A furnace chamber climbs two guide rails on a ball screw. This plate joins guide blocks, nut housing and the chamber's two side arms. Sizes are from the screw's axis and the housing's middle.

1. Four guide blocks, 57 mm high, are centred 50 mm to each side and 70 mm up and down. Each has four M4 threads on 26 × 26 mm.
2. The housing has four M5 threads on 48 × 20 mm. Its face and the blocks' lie 21 mm in front.
3. The arms stand 70 mm to each side. Their holes lie 28.5 mm in front: 6.6 mm at heights −36, 0 and 36; 4 mm for location at −18 and 47 (right), 18 and −47 (left).
4. A sensor flag sits on the right, 92 mm down. Its two M3 screws lie 28 mm in front, 4 mm above and below its middle.
5. A cover stands 39 mm in front.
6. The carriage weighs 370 N, centred up to 275 mm in front of the guides. A trapped tool can push up with 1500 N, 290 mm in front.
7. Yearly need: 30.

Everything on the carriage meets here, so I use one flat plate of 6061, 140 × 200 × 15 mm, milled and anodised. The 200 mm height covers the guide blocks, which end 98.5 mm from the middle.

A trapped tool loads each pair of blocks with at most 1500 × 290 / 140 = 3100 N. Eight M4 screws share that, about 390 N each.

The arms bolt to the plate's edges. At 15 mm thick, an M6 thread in the edge keeps 4.5 mm of metal on each side, and the front stays 3 mm clear of the cover. All screw heads on the front are sunk for the same reason.

Friction alone should not hold the overhang. Each edge therefore has two 4 mm pin holes, 65 mm apart. Without friction, the weight's moment, 370 × 0.247 / 2 = 46 N m a side, would put about 700 N on each pin. A trapped tool asks more: (1500 × 0.262 − 370 × 0.247) / 2 = 151 N m a side, or about 2300 N on each pin. That is 185 MPa of shear in a 4 mm pin and, over the 8 mm that it sits in the edge, 72 MPa on the plate. Both bear it. The pin holes are upside down on the left, because the same arm is turned over there.

The part in CadQuery (millimetres):

```python
"""Growth saddle."""

import cadquery as cq

SIDES = (-1, 1)
PITCH = {3: 0.5, 4: 0.7, 5: 0.8, 6: 1, 8: 1.25, 10: 1.5, 12: 1.75, 16: 1.5, 20: 1.5, 32: 1.5}
CLEAR = {3: 3.4, 4: 4.5, 5: 5.5, 6: 6.6, 8: 9}
SINK = {3: 6.5, 4: 8, 5: 10, 6: 11, 8: 14}
DOWEL_D, DOWEL_LENGTH = 4, 16  # ISO 2338 m6
BLOCK_V = -21
RAIL_X = 50
BLOCK_PITCH = 26
HOUSING_PITCH = (48, 20)
SADDLE_X = 70
FLAG_V = -28
FLAG_PITCH = 8
GROWTH_BLOCKS = (-70, 70)
GROWTH_FLAG = -92
GROWTH_SADDLE_T, GROWTH_SADDLE_H = 15, 200
YOKE_SIDE_SCREWS = (-36, 0, 36)
YOKE_V = BLOCK_V - GROWTH_SADDLE_T / 2
YOKE_DOWELS = [(YOKE_V, z) for z in (-18, 47)]  # they take the chamber's overhang


def tap(body, thread, points, depth):
    """Blind tapped holes; the core hole runs three pitches deeper."""
    pitch = PITCH[thread]
    return body.pushPoints(points).cboreHole(thread - pitch, thread, depth, depth + 3 * pitch)


def side_plane(side):
    """On the saddle's left or right edge, facing out; x runs along the part's y."""
    return cq.Workplane(cq.Plane(origin=(side * SADDLE_X, 0, 0), xDir=(0, 1, 0), normal=(side, 0, 0)))


def block_screws():
    """On the saddle, from the nut housing's middle."""
    rows = (-BLOCK_PITCH / 2, BLOCK_PITCH / 2)
    return [(a * RAIL_X + b * BLOCK_PITCH / 2, z + row) for a in SIDES for b in SIDES for z in GROWTH_BLOCKS for row in rows]


# z = 0 is the nut housing's middle.
front = cq.Workplane("XZ", origin=(0, BLOCK_V - GROWTH_SADDLE_T, 0))
saddle = (
    front.rect(2 * SADDLE_X, GROWTH_SADDLE_H)
    .extrude(-GROWTH_SADDLE_T)
    .edges("|Y")
    .fillet(1)
)
saddle = (
    saddle.copyWorkplane(front)
    .pushPoints(block_screws())
    .cboreHole(CLEAR[4], SINK[4], GROWTH_SADDLE_T - 10)
)
saddle = (
    saddle.copyWorkplane(front)
    .rarray(*HOUSING_PITCH, 2, 2)
    .cboreHole(CLEAR[5], SINK[5], GROWTH_SADDLE_T - 9)
)
saddle = tap(saddle.copyWorkplane(side_plane(1)), 3, [(FLAG_V, GROWTH_FLAG + s * FLAG_PITCH / 2) for s in SIDES], 7)

for side in SIDES:
    edge = side_plane(side)
    saddle = tap(saddle.copyWorkplane(edge), 6, [(YOKE_V, z) for z in YOKE_SIDE_SCREWS], 14)
    saddle = saddle.copyWorkplane(edge).pushPoints(YOKE_DOWELS).hole(DOWEL_D, DOWEL_LENGTH / 2 + 2)

result = saddle
```
